- A carrier for two guide arms is a welded ring round two upright post sleeves. This piece closes one end of the ring, between the carrier's tube and its bar.
- Datum: the carriage's middle plane; distances run outward.
- Tube and bar: parallel, 30 mm high, 30 mm apart, both ending at 90. This piece is welded to both.
- Post sleeve: its outer face is at 50. The ring must slide freely along it before it is clamped.
- The bar has a 5 mm drain hole at 72, at mid-height, which must open into this piece.
- Load: up to 5 kN pulling tube and bar apart, when a guide wheel catches. It reaches the bar through a clamp bolt at 37.5, which bears on the post sleeve.
- Wet, with sewage; 60 a year.

A 30 mm gap between two faces 30 mm high suits a short length of 30 × 30 × 2 square tube in 304. It is sawn square, needs no fitting and welds to its stainless neighbours. A solid block would be stronger but about four times as heavy, and the tube's walls hold, if only just.

It is 39.5 mm long. The outer end is flush with the ring's at 90, and the inner end stops at 50.5, which leaves 0.5 mm to the sleeve.

The pull runs through the two walls that go from tube to bar: 2 × 39.5 × 2 = 158 mm², so 5 kN gives 32 MPa on average. But the bolt pulls 32.75 mm inward of this piece's middle, which also bends the walls: 5000 × 32.75 / (2 × 2 × 39.5² / 6) = 157 MPa. At the inner end that makes about 189 MPa, close under the 205 MPa or so at which 304 yields in the welds' softer zone. The piece at the ring's other end takes a share that this sum leaves out, so the walls hold, but with little to spare: both must be welded to tube and bar over the full 39.5 mm.

One 5 mm hole, 18 mm from the outer end, goes through the wall at the bar only and meets the bar's drain.

CAD program (CadQuery, mm):

```python
"""Front carrier block."""

import cadquery as cq

INNER, SLEEVE, CARRIER = 20, 25, 30  # square tubes that slide in each other; ASTM A554, cold-formed and not annealed
WALL = {INNER: 1.5, SLEEVE: 2, CARRIER: 2}
TUBE_R = 2.5
PLAY = (SLEEVE - INNER) / 2 - WALL[SLEEVE]  # on each side of a sliding tube
POST_Y = 37.5
FRONT_CARRIER_L = 180
BAR_DRAIN_Y, BAR_DRAIN_D = 72, 5


def square_bar(size, length, corner):
    return cq.Workplane("XY").rect(size, size).extrude(length).edges("|Z").fillet(corner)


def carrier_block(carrier_length):
    """Z runs inward from the outer end; X points to the bar."""
    length = carrier_length / 2 - POST_Y - SLEEVE / 2 - PLAY
    wall = WALL[CARRIER]
    bore = square_bar(CARRIER - 2 * wall, length, TUBE_R - wall)
    drain = (
        cq.Workplane("YZ")
        .center(0, carrier_length / 2 - BAR_DRAIN_Y)
        .circle(BAR_DRAIN_D / 2)
        .extrude(CARRIER)
    )
    return square_bar(CARRIER, length, TUBE_R).cut(bore).cut(drain)


result = carrier_block(FRONT_CARRIER_L)
```
